The middle of a 2 g servo's housing carries everything that turns. Damp, outdoors. Datum: centre of the housing's base, x toward the lead, z up, mm.

Covers, 16.7×8.2 with 0.6 walls, at z 4.5 and 11.0; Ø1.0 screws at (7.4, ±3.2), (-4.9, 0).
Motor Ø4 at (-2.2, -1.42), face z 9.0, from below; pinion Ø1.65.
Fixed gear pins: Ø0.7 at (0.28, -0.25), foot z 8.7, wheel Ø4.83 from z 10.5; Ø0.5 at (-2.30, 1.13), foot z 8.0, wheel Ø4.1 from z 9.8.
Output at (4.15, 0): journals Ø2.0, z 11.25–12.3, and Ø1.6, z 9.6–11.05. Its 48° lug, radius 1.65–2.7, down to z 11.25, must stop at ±95° from +x under 0.036 N m. Its wiper disc, Ø5.8, z 8.6–9.4, turns above the sensor track.
Sensor track and board, z 6.7–7.8, with Ø0.82 holes at (1.3, ±2.45) and notch at (7.55, 0).
Ribbon lead, 4.25×0.85, lying at z 0.6 at the +x end, over a ridge 0.17 high on the bottom cover, to be held.
Yearly: 300,000.

Pins, motor and output must keep their centres, so one PA6 moulding holds them all. A 0.6 mm deck under z 11.0 divides it: gears go in from above, motor and sensor from below.

- The motor's sleeve is bored 4.02 mm and centres 2.5 mm of the can, against a shoulder at z 9.0. The can is 0.02 mm loose in it, so it must be glued in.
- Pin holes are 0.01 mm under size and 1.8 mm deep. Wells in the deck take the two low wheels.
- A 3.0 mm boss holds the output's two lower bearings, 2.04 mm above 1.63 mm.
- Two buttresses beside the boss span about 123° between their outer faces. With the 48° lug they leave some 189° free, so the lug stops near ±95°. At a mean radius of 2.2 mm a jam presses with 36 / 2.2 = 16 N.
- The track's face rests on ledges at z 7.8. Two 0.8 mm pegs and an end rib are staked over the board.
- A tongue at the lead end reaches down to z 1.45, onto the ribbon. Over the ridge that leaves 0.68 mm for 0.85 mm, a squeeze of a fifth.

CAD program (CadQuery, mm):

```python
"""Middle case."""

import math
import cadquery as cq

CASE_L, CASE_W, CORNER_R = 16.7, 8.2, 0.6  # drops into a 17 x 8.5 cut-out
WALL = 0.6
DRAFT = 0.5
FIT = 0.05
LIP_FIT = 0.02
LOW_SEAM = 4.5
SEAM = 11.0
EDGE_R = 0.15
BASE_R = 0.4
OUTPUT = (4.15, 0)
SHIELD_OUT, SHIELD_TOP = 0.55, 4.3  # over the lead's exit
LIP_H = 0.6
RIB, INNER_R, LEAD_IN = 0.6, 0.25, 0.15
CORNER_SCREW = (7.4, 3.2)
CORNER_SCREWS = [(CORNER_SCREW[0], side * CORNER_SCREW[1]) for side in (-1, 1)]
DECK_SCREW = (-4.9, 0)
SCREW_CLEAR = 1.1
SCREW_BLANK = 0.85
COLUMN_R = 1.0
PILLAR_D = 2.1
MODULES = (0.15, 0.15, 0.2, 0.2, 0.25)
WHEELS = ((25, 0.05, 1.1), (30, -0.05, 1.15), (20, 0.15, 1.05), (20, 0.15, 1.05), (23, -0.2, 1.3))
FACES = (0.45, 0.5, 0.8, 1.8, 2.8)
MOTOR_CENTRES, PIN_CENTRES, LAST_CENTRES = 2.55, 2.92, 3.88  # each 0.02 over the tight mesh
FIRST_LEVEL, WHEEL_GAP = 9.8, 0.25  # 0.15 of the gap is left when a stack uses its end play
LEVELS = [FIRST_LEVEL + WHEEL_GAP * k + sum(FACES[:k]) for k in range(4)]  # undersides of gears 1 to 4, on pins B, A, B, A
THRUST_H, HUB_WALL = 0.1, 0.21  # the lower gear of each stack carries the upper one on a hub
PIN_A_D, PIN_A_FOOT = 0.7, 8.7  # its top bears on 0.8 of the cover, with 22 MPa in a hard stall
PIN_B_D, PIN_B_FOOT = 0.5, 8.0  # on 0.7, with 11 MPa
PIN_PRESS = 0.01
PIN_LEAD_IN = 0.06
PIN_BOSS_D = 1.7
WELL_Z, WELL_ROOM, PINION_WELL_D = FIRST_LEVEL - 2 * THRUST_H, 0.12, 3.8  # the first two meshes are sunk in the deck
MOTOR = (-2.2, -1.42)  # off the centre line, clear of the deck screw
MOTOR_D = 4.0
MOTOR_FACE = 9.0
MOTOR_GRIP = 2.5
MOTOR_BORE, MOTOR_ROOM_D, MOTOR_WINDOW_D = 4.02, 4.25, 2.7
PIN_A_Y = -0.25  # off the centre line, which leaves pin B's wheels clear of the deck screw
PIN_A = (OUTPUT[0] - math.sqrt(LAST_CENTRES ** 2 - PIN_A_Y ** 2), PIN_A_Y)
A_TO_MOTOR = math.dist(PIN_A, MOTOR)
B_SWING = math.acos((A_TO_MOTOR ** 2 + PIN_CENTRES ** 2 - MOTOR_CENTRES ** 2) / (2 * A_TO_MOTOR * PIN_CENTRES))
B_BEARING = math.atan2(MOTOR[1] - PIN_A[1], MOTOR[0] - PIN_A[0]) - B_SWING
PIN_B = (PIN_A[0] + PIN_CENTRES * math.cos(B_BEARING), PIN_A[1] + PIN_CENTRES * math.sin(B_BEARING))
PINS = [(PIN_B, PIN_B_D, PIN_B_FOOT), (PIN_A, PIN_A_D, PIN_A_FOOT)]  # of gears 1 and 3, and of gears 2 and 4
WELL_DS = [module * (count + 2 * (shift + addendum)) + 2 * WELL_ROOM for module, (count, shift, addendum) in zip(MODULES, WHEELS[:2])]
TRAVEL = 95  # to each stop: past the commanded 90, and inside the track's 100
BOSS_D = 3.0
BOSS_TOP = 12.3
STUB_D = 2.0
STUB_PLAY = 0.04
LUG_ANGLE = 48
STOP_R = 3.3
STOP_SPAN = 360 - 2 * TRAVEL - LUG_ANGLE + 1.3  # with what the draft takes off the two faces
SHAFT_D, SHAFT_PLAY, SHAFT_FOOT, SHAFT_TOP = 1.6, 0.03, 9.6, 11.05  # the rotor's own journal, just above the wiper
BOARD_Z, BOARD_T, BOARD_X0, BOARD_PLAY = 6.7, 0.8, 0.35, 0.1
TRACK_T = 0.3
LEDGE_Z = BOARD_Z + BOARD_T + TRACK_T  # the track's face lies on four ledges, so that no laminate's thickness changes the wiper's preload
PEG_X = 1.3
PEG_Y = 2.45
PEG_D = 0.8
LEDGE_W = 1.2
PEGS, END_RIB = [(PEG_X, -PEG_Y), (PEG_X, PEG_Y)], (7.55, 0)
STAKE_D = 1.5
STAKE_H = 0.25
CORE_D = 0.85
SLOT_W = 5 * CORE_D + FIT
IN_X, IN_Y = CASE_L / 2 - WALL, CASE_W / 2 - WALL
FLOOR = SEAM - WALL  # underside of the gear deck


def polar(r, degrees):
    return (r * math.cos(math.radians(degrees)), r * math.sin(math.radians(degrees)))


def outline(inset=0):
    return (
        cq.Sketch()
        .rect(CASE_L - 2 * inset, CASE_W - 2 * inset)
        .vertices()
        .fillet(max(CORNER_R - inset, WALL / 2 + FIT))
    )


def bars(x0, x1, y0, y1, both=False):
    """A rectangle; with both, also its twin across the centre line."""
    places = [((x0 + x1) / 2, side * (y0 + y1) / 2) for side in ((1, -1) if both else (1,))]
    return cq.Sketch().push(places).rect(x1 - x0, y1 - y0).reset()


def strip(width, length, start, z, way):
    """The outline of a strip at height z, from its round end at start, running length toward way."""
    return (
        cq.Workplane(cq.Plane(origin=(*start, z), xDir=(*way, 0), normal=(0, 0, 1)))
        .moveTo(length, width / 2)
        .lineTo(0, width / 2)
        .threePointArc((-width / 2, 0), (0, -width / 2))
        .lineTo(length, -width / 2)
        .close()
    )


def end_rib(width, z0, z1):
    """A strip on the centre line from its round end at the board's edge into the end wall."""
    return strip(width, CASE_L / 2 - WALL / 2 - END_RIB[0], END_RIB, z0, (1, 0)).extrude(z1 - z0)


def drafted(sketch, z0, z1):
    """Extrudes a sketch from z0 to z1, narrowing toward z1 by the draft."""
    return cq.Workplane(origin=(0, 0, z0)).placeSketch(sketch).extrude(z1 - z0, taper=DRAFT)


def cylinders(d, z0, z1, *places):
    return cq.Workplane(origin=(0, 0, z0)).pushPoints(places).circle(d / 2).extrude(z1 - z0)


def cones(r0, r1, z0, z1, *places):
    cone = cq.Solid.makeCone(r0, r1, abs(z1 - z0), cq.Vector(0, 0, z0), cq.Vector(0, 0, z1 - z0))
    return cq.Workplane().pushPoints(places).eachpoint(lambda place: cone.moved(place))


def posts(d, z0, z1, *places):
    """Round posts from z0 to z1, narrowing toward z1 by the draft."""
    return cones(d / 2, d / 2 - abs(z1 - z0) * math.tan(math.radians(DRAFT)), z0, z1, *places)


def lead_in(d, z, way, *places, size=0.1):
    """Chamfers the mouths of holes that open at z toward way (1 up, -1 down)."""
    return cones(d / 2 - 0.05, d / 2 + size, z - way * (size + 0.05), z, *places)


sleeve_foot = MOTOR_FACE - MOTOR_GRIP
lip_x, lip_y, column_y = IN_X - LIP_FIT, IN_Y - LIP_FIT, CORNER_SCREW[1] - COLUMN_R

cavity = drafted(outline(WALL), LOW_SEAM, FLOOR).faces(">Z").edges().fillet(INNER_R)
case = drafted(outline(), LOW_SEAM, SEAM).cut(cavity)

# the shield closes the bottom cover's slot and presses the ribbon onto its ridge
shield = (
    bars(IN_X, CASE_L / 2 + SHIELD_OUT, -SLOT_W / 2 + FIT, SLOT_W / 2 - FIT)
    .vertices(">X")
    .fillet(BASE_R)
)
case = case.union(
    drafted(bars(IN_X, CASE_L / 2, -SLOT_W / 2 + FIT, SLOT_W / 2 - FIT), LOW_SEAM, SHIELD_TOP)
).union(drafted(shield, SHIELD_TOP, WALL + CORE_D))

# under the deck: screw columns, motor sleeve, floors of the wells, and bosses for the pins and the rotor
corner = (
    bars(CORNER_SCREW[0] - COLUMN_R, CASE_L / 2 - WALL / 2, column_y, CASE_W / 2 - WALL / 2)
    .vertices("<X and <Y")
    .fillet(COLUMN_R)
)
column = drafted(corner, FLOOR, LOW_SEAM)
sleeve = posts(MOTOR_D + 2 * WALL, FLOOR, sleeve_foot, MOTOR).intersect(
    drafted(bars(-IN_X, BOARD_X0 - BOARD_PLAY, -IN_Y - WALL / 2, IN_Y), FLOOR, sleeve_foot)
)
case = (
    case.union(column)
    .union(column.mirror("XZ"))
    .union(posts(PILLAR_D, FLOOR, LOW_SEAM, DECK_SCREW))
    .union(drafted(bars(-IN_X - WALL / 2, DECK_SCREW[0], -RIB / 2, RIB / 2), FLOOR, LOW_SEAM + 2 * LIP_H))
    .union(sleeve)
    .union(posts(WELL_DS[0] + 2 * WALL, FLOOR, WELL_Z - WALL, PIN_B))
    .union(
        drafted(
            bars(MOTOR[0], OUTPUT[0] - BOSS_D / 4, -IN_Y - WALL / 2, IN_Y + WALL / 2),
            FLOOR,
            SHAFT_FOOT + THRUST_H,
        )
    )
    .union(posts(BOSS_D, FLOOR, SHAFT_FOOT, OUTPUT))
)
for pin, _, foot in PINS:
    case = case.union(posts(PIN_BOSS_D, FLOOR, foot - WALL, pin))
case = (
    case.cut(cylinders(MOTOR_BORE, sleeve_foot, MOTOR_FACE, MOTOR))
    .cut(posts(MOTOR_ROOM_D, LOW_SEAM, sleeve_foot, MOTOR))
    .cut(lead_in(MOTOR_BORE, sleeve_foot, -1, MOTOR, size=FIT))
    .cut(cylinders(MOTOR_WINDOW_D, MOTOR_FACE, SEAM, MOTOR))
)

# the track's ledges, and the pegs and rib that hold it and the board
for side in (-1, 1):
    ledge = strip(LEDGE_W, IN_Y + WALL / 2 - PEG_Y, (PEG_X, side * PEG_Y), FLOOR, (0, side))
    case = case.union(ledge.extrude(LEDGE_Z - FLOOR, taper=DRAFT))
case = (
    case.union(
        drafted(bars(IN_X - RIB, IN_X + WALL / 2, column_y - RIB, column_y + RIB, both=True), FLOOR, LEDGE_Z)
    )
    .union(cylinders(PEG_D, BOARD_Z, LEDGE_Z, *PEGS))
    .union(end_rib(PEG_D, BOARD_Z, FLOOR))
    .union(cylinders(STAKE_D, BOARD_Z - STAKE_H, BOARD_Z, *PEGS))
    .union(end_rib(STAKE_D, BOARD_Z - STAKE_H, BOARD_Z))
)

# on the deck: lips for the top cover, the output's boss with both stops, the wells and the gear seats
case = case.union(
    drafted(bars(-lip_x, -lip_x + RIB, -lip_y + RIB, lip_y - RIB), SEAM, SEAM + LIP_H)
).union(drafted(bars(lip_x - RIB, lip_x, -IN_Y / 3, IN_Y / 3), SEAM, SEAM + LIP_H))
for x0, x1 in ((-lip_x + 2 * RIB, DECK_SCREW[0]), (OUTPUT[0] - RIB / 2, OUTPUT[0] + 2 * RIB)):
    case = case.union(drafted(bars(x0, x1, lip_y - RIB, lip_y, both=True), SEAM, SEAM + LIP_H))
case = case.edges(">Z").chamfer(LEAD_IN)

stops = (
    cq.Workplane(origin=(0, 0, SEAM))
    .lineTo(*polar(STOP_R, -STOP_SPAN / 2))
    .threePointArc((STOP_R, 0), polar(STOP_R, STOP_SPAN / 2))
    .close()
    .extrude(BOSS_TOP - SEAM, taper=DRAFT)
    .union(posts(BOSS_D, SEAM, BOSS_TOP, (0, 0)))
    .rotate((0, 0, 0), (0, 0, 1), 180)
    .translate((*OUTPUT, 0))
)
foot_of_stops = cq.selectors.BoxSelector(
    (OUTPUT[0] - STOP_R, -lip_y + 2 * RIB, SEAM - 0.01),
    (OUTPUT[0] + BOSS_D / 2, lip_y - 2 * RIB, SEAM + 0.01),
)
case = case.union(stops).edges(foot_of_stops).fillet(EDGE_R)

to_screw = cq.Plane(  # open to the deck screw's hole
    origin=((PIN_B[0] + DECK_SCREW[0]) / 2, (PIN_B[1] + DECK_SCREW[1]) / 2, SEAM),
    xDir=(DECK_SCREW[0] - PIN_B[0], DECK_SCREW[1] - PIN_B[1], 0),
    normal=(0, 0, 1),
)
case = (
    case.cut(posts(WELL_DS[0], SEAM, WELL_Z, PIN_B))
    .cut(posts(PINION_WELL_D, SEAM, WELL_Z, MOTOR))
    .cut(
        cq.Workplane(to_screw)
        .rect(math.dist(PIN_B, DECK_SCREW), SCREW_BLANK)
        .extrude(WELL_Z - SEAM, taper=DRAFT)
    )
    .cut(posts(WELL_DS[1] + FIT / 2, BOSS_TOP, LEVELS[1] - 2 * THRUST_H, PIN_A))
)
for (pin, d, foot), seat in zip(PINS, LEVELS):
    case = (
        case.union(cylinders(d + 2 * HUB_WALL, seat - 2 * THRUST_H, seat, pin))
        .cut(cylinders(d - PIN_PRESS, foot, seat, pin))
        .cut(lead_in(d - PIN_PRESS, seat, 1, pin, size=PIN_LEAD_IN))
    )
case = (
    case.cut(cylinders(STUB_D + STUB_PLAY, SHAFT_TOP, BOSS_TOP, OUTPUT))
    .cut(lead_in(STUB_D + STUB_PLAY, BOSS_TOP, 1, OUTPUT, size=FIT))
    .cut(cylinders(SHAFT_D + SHAFT_PLAY, SHAFT_FOOT, SHAFT_TOP, OUTPUT))
    .cut(lead_in(SHAFT_D + SHAFT_PLAY, SHAFT_FOOT, -1, OUTPUT))
    .cut(cylinders(SCREW_CLEAR, LOW_SEAM, SEAM, *CORNER_SCREWS, DECK_SCREW))
    .cut(lead_in(SCREW_CLEAR, SEAM, 1, *CORNER_SCREWS, DECK_SCREW, size=FIT))
)

result = case
```
